A robot's cables run through the middle of a hollow motor shaft that spins at up to 6,000 rpm. Design the fixed guard that keeps them apart. The shaft's bore is 25 mm, from 7 to 167 mm above the joint face. The cable bundle is 18.5 mm across, with plugs of 12 mm pulled through singly. The guard is bonded at its upper end into a 24.05 mm bore that runs from 169 to 175; a gland's end comes at 179. Its lower end stands in a plastic guide with a 24.3 mm bore, from −0.8 to 5.5, which turns slowly with the arm. The cables twist and lean on the wall, with perhaps 20 N. We use 1,000 a year, two per robot.

The cables want all the bore they can get, and the shaft allows little wall. I take drawn 304 tube, 24 mm outside and 23 mm inside, saw it to 178 mm and deburr the ends. Ordinary drawn tube can be 0.1 mm oversize and would then not enter the 24.05 mm seat, so I order the outside at 24 mm +0/−0.1. Stainless needs no coating that cables could rub off.

That leaves 0.5 mm between tube and spinning shaft, and 4.5 mm of spare diameter round the bundle. The 0.5 mm wall is stiff enough. The guide's bore leaves 0.15 mm all round, so the tube hangs from its bonded end alone. Even at the lower end, 169 mm from the seat, 20 N bends it by only about 0.065 mm (I = 2,550 mm⁴), far less than the gap.

The bond must set with the tube straight. The seat is only 6 mm long, and a tube of 23.9 mm has 0.15 mm of play in it, which lets the lower end stray by 0.15 / 6 × 169 = 4.2 mm, into the spinning shaft. So a jig holds the lower end within 0.1 mm of the seat's axis until the adhesive has set.

With its lower end at 0, the tube stands 5.5 mm deep in the guide and 0.8 mm off the guide's floor, so the turning guide doesn't rub on its end. The top reaches 178, 3 mm through the bonded seat and 1 mm short of the gland.

The part in build123d (millimetres):

```python
"""Guard tube."""

from build123d import *

TUBE_D = 24
TUBE_BORE = 23
TUBE_L = 178


def chamfered(profile):
    """The (radius, z) corners of a turned profile given as (diameter, z) or (diameter, z, chamfer)."""
    plain = [Vector(p[0] / 2, p[1]) for p in profile]
    points = []
    for k, (p, given) in enumerate(zip(plain, profile)):
        neighbours = (plain[k - 1], plain[(k + 1) % len(plain)])
        points += [p + (n - p).normalized() * given[2] for n in neighbours] if len(given) > 2 else [p]
    return [(p.X, p.Y) for p in points]


def half_section(profile):
    return Face(Wire.make_polygon([(r, 0, z) for r, z in chamfered(profile)]))


def sleeve(bore, d, z0, z1):
    return [(bore, z0), (d, z0), (d, z1), (bore, z1)]


profile = sleeve(TUBE_BORE, TUBE_D, 0, TUBE_L)

with BuildPart() as piece:
    revolve(half_section(profile), Axis.Z)

result = piece.part
```
